- Servo motor shaft, 1500 rpm, 3,000 a year.
- Datum: z = 0 at the hub's seat; driven hub toward +z.
- Hub: bore 24 for a k6 shaft, 50 long, key 8 × 7 × 40, M8 screw in the end.
- Seal lip, 30 mm, between z = −2 and −9.
- Front bearing 30 × 13, front face z = −12, pushed on from the front and held both ways; a standard 1.5 mm ring fits ahead of it.
- Rotor core, bore 28, z = −65 to −193, with a 6 mm ring pressed on at each end; key 5 × 5 × 125.
- Rear bearing 20 × 14, front face z = −251.
- Resolver rotor, bore 17, z = −272 to −298, key 5 × 5 × 16, then a 2.5 mm washer and an M12 × 1 nut.
- Loads: 36 N m, 700 N radial at z = 25, 270 N rearward.

The mating parts set most diameters, so the work lies in the order of the steps. A 35 mm collar from z = −25 to −59 stops the front bearing on one side and the rotor's end ring on the other. From there the shaft steps down both ways, and every part slides on from its own end.

The seal land is 29.96 mm, a little under the 30.01 journal, so the bearing passes over it freely. It is induction hardened against the lip, which is why the steel is 42CrMo4. The ring's groove is 28.6 mm across.

Strength is ample. At z = 0 the relief leaves 23.4 mm, where 700 N × 25 mm bends it to 14 MPa and 36 N m twists it to 14 MPa.

It is turned from heat-treated bar, the keyways are milled, and the seats are ground between centres so that they run true. Reliefs 0.3 mm deep let the grinding wheel reach the shoulders.

The model, in build123d:

```python
"""Shaft."""

from functools import cache
from math import hypot, radians, tan
from build123d import *

LEAD_IN = 0.5
POINT_ANGLE = 140  # carbide drills
SHEET_T, SHEETS = 0.5, 256
STACK_L = SHEET_T * SHEETS
STACK_AT = -65
STACK_END_AT = STACK_AT - STACK_L
ROTOR_SEAT_D = 28
BOND_GAP = 0.04
END_RING_T = 6
FRONT_BEARING, REAR_BEARING = (30, 55, 13, 38.2, 7.1), (20, 47, 14, 28.6, 7.9)
FRONT_BEARING_AT, REAR_BEARING_AT = -12, -251
JOURNAL_FIT = 0.01
SHAFT_GROOVE_D = 28.6
SHAFT_GROOVE_W = 1.6
RESOLVER_AT, RESOLVER_L = -272, 26
RESOLVER_BORE = 17
RESOLVER_PLAY = 0.03
NUT_D = 12
SHAFT_D, SHAFT_L, SHAFT_CHAMFER = 24, 50, 1
COLLAR_D, NECK_D, SPACER_D, LAND_D, SHAFT_END_AT = 35, 25, 19.6, 29.96, -309.5
RELIEF_W, RELIEF_DEPTH, THREAD_RELIEF_D = 2, 0.3, 10.4
LARGE_KEY, SMALL_KEY = dict(w=8, h=7, in_shaft=4, in_hub=3.3), dict(w=5, h=5, in_shaft=3, in_hub=2.3)
OUTPUT_KEY_L = 40
ROTOR_KEY_L = 125
RESOLVER_KEY_L = 16
END_THREAD_D, END_THREAD_L, END_SINK_D, CENTRE_D = 8, 19, 11, 4  # DIN 332 centre holes
STACK_MIDDLE = STACK_AT - STACK_L / 2
KEYS = {"output": dict(LARGE_KEY, length=OUTPUT_KEY_L, middle=SHAFT_L / 2, seat=SHAFT_D),
        "rotor": dict(SMALL_KEY, length=ROTOR_KEY_L, middle=STACK_MIDDLE, seat=ROTOR_SEAT_D),  # small, to clear the magnets: 11 MPa at peak torque
        "resolver": dict(SMALL_KEY, length=RESOLVER_KEY_L, middle=RESOLVER_AT - RESOLVER_L / 2, seat=RESOLVER_BORE)}
ON_FLOOR = (Align.CENTER, Align.CENTER, Align.MIN)
HANGING = (Align.CENTER, Align.CENTER, Align.MAX)


def slope(length, degrees):
    return length * tan(radians(degrees))


def anticlockwise(corners):
    return corners if sum(a[0] * b[1] - b[0] * a[1] for a, b in zip(corners, corners[1:] + corners[:1])) > 0 else corners[::-1]


def outline(corners, plane=Plane.XY):
    """A sketch through corners (u, v) or (u, v, radius), facing along the plane's normal."""
    corners = anticlockwise(corners)
    with BuildSketch(plane) as sketch:
        Polygon(*[c[:2] for c in corners], align=None)
        for radius in sorted({c[2] for c in corners if len(c) > 2}):
            spots = [c for c in corners if c[2:] == (radius,)]
            fillet([v for v in sketch.vertices() if any(hypot(v.X - c[0], v.Y - c[1]) < 1e-6 for c in spots)], radius)
    return sketch.sketch


def lathe_section(corners):
    """Half the section of a round piece: corners (radius, z)."""
    return outline(corners, Plane.XZ)


@cache
def blind_hole(d, depth, thread_d=0, thread=0):
    """A drilled hole with its point, from z = 0 downward, and its thread at the major diameter."""
    mouth = [(thread_d / 2, 0), (thread_d / 2, -thread), (d / 2, -thread)] if thread else [(d / 2, 0)]
    with BuildPart() as hole:
        revolve(lathe_section([(0, 0), *mouth, (d / 2, -depth), (0, -depth - slope(d / 2, 90 - POINT_ANGLE / 2))]), Axis.Z)
    return hole.part


def shaft_steps():
    """From the shaft end to the back: (diameter, the station at which it ends)."""
    front_shoulder, seat_from = FRONT_BEARING_AT - FRONT_BEARING[2], STACK_AT + END_RING_T
    seat_end = RESOLVER_AT - RESOLVER_L + LEAD_IN
    return [(SHAFT_D + JOURNAL_FIT, 0), (LAND_D, FRONT_BEARING_AT + SHAFT_GROOVE_W), (FRONT_BEARING[0] + JOURNAL_FIT, front_shoulder), (COLLAR_D, seat_from),
            (ROTOR_SEAT_D - BOND_GAP, STACK_END_AT - END_RING_T - 2), (NECK_D, REAR_BEARING_AT), (REAR_BEARING[0] + JOURNAL_FIT, REAR_BEARING_AT - REAR_BEARING[2] - 1),
            (SPACER_D, RESOLVER_AT), (RESOLVER_BORE - RESOLVER_PLAY, seat_end), (NUT_D, SHAFT_END_AT)]


def shaft_profile(steps=None, stock=None):
    """Corners (radius, z) with a lead-in at every step, but without the grooves. stock: what each step keeps for grinding."""
    steps = steps or shaft_steps()
    stock = stock or [0] * len(steps)
    corners = [(steps[0][0] / 2 - SHAFT_CHAMFER, SHAFT_L), (steps[0][0] / 2 + stock[0], SHAFT_L - SHAFT_CHAMFER - stock[0])]
    for (d, z), (following, _), a, b in zip(steps, steps[1:], stock, stock[1:]):
        edge, step = LEAD_IN, abs(d - following) / 2
        if following > d:
            corners += [(d / 2 + a, z), (following / 2 - edge, z)] if step > edge + a else [(d / 2 + a, z - a)]
            corners += [(following / 2 + b, z - min(edge, step) - b)]
        else:
            corners += [(d / 2 + a, z + min(edge, step) + a)]
            corners += [(d / 2 - edge, z), (following / 2 + b, z)] if step > edge + b else [(following / 2 + b, z + b)]
    return [*corners, (NUT_D / 2, SHAFT_END_AT + SHAFT_CHAMFER), (NUT_D / 2 - SHAFT_CHAMFER, SHAFT_END_AT)]


def shaft_grooves():
    """(bottom diameter, lower station, width): the retaining ring's groove, and the reliefs at ground shoulders and the thread."""
    steps = shaft_steps()
    relief = lambda k: round(steps[k][0]) - 2 * RELIEF_DEPTH
    return [(SHAFT_GROOVE_D, FRONT_BEARING_AT, SHAFT_GROOVE_W), *[(relief(k), steps[k][1], RELIEF_W) for k in (0, 2)],
            *[(relief(k), steps[k - 1][1] - RELIEF_W, RELIEF_W) for k in (4, 6, 8)], (THREAD_RELIEF_D, steps[8][1] - RELIEF_W, RELIEF_W)]


def keyway_floor(key):
    return key["seat"] / 2 - key["in_shaft"]


with BuildPart() as shaft:
    revolve(lathe_section([(0, SHAFT_L), *shaft_profile(), (0, SHAFT_END_AT)]), Axis.Z)
    for d, z, width in shaft_grooves():
        revolve(lathe_section([(d / 2, z), (COLLAR_D, z), (COLLAR_D, z + width), (d / 2, z + width)]), Axis.Z, mode=Mode.SUBTRACT)
    for key in KEYS.values():
        with BuildSketch(Plane.YZ.offset(keyway_floor(key))):
            with Locations((0, key["middle"])):
                SlotOverall(key["length"], key["w"], rotation=90)
        extrude(amount=key["h"], mode=Mode.SUBTRACT)
    # centre holes
    with Locations((0, 0, SHAFT_L)):
        add(blind_hole(6.8, END_THREAD_L + 4, END_THREAD_D, END_THREAD_L), mode=Mode.SUBTRACT)
        Cone(0, END_SINK_D / 2, slope(END_SINK_D / 2, 60), align=HANGING, mode=Mode.SUBTRACT)
    with Locations((0, 0, SHAFT_END_AT)):
        Cone(CENTRE_D / 2, 0, slope(CENTRE_D / 2, 60), align=ON_FLOOR, mode=Mode.SUBTRACT)

result = shaft.part
```
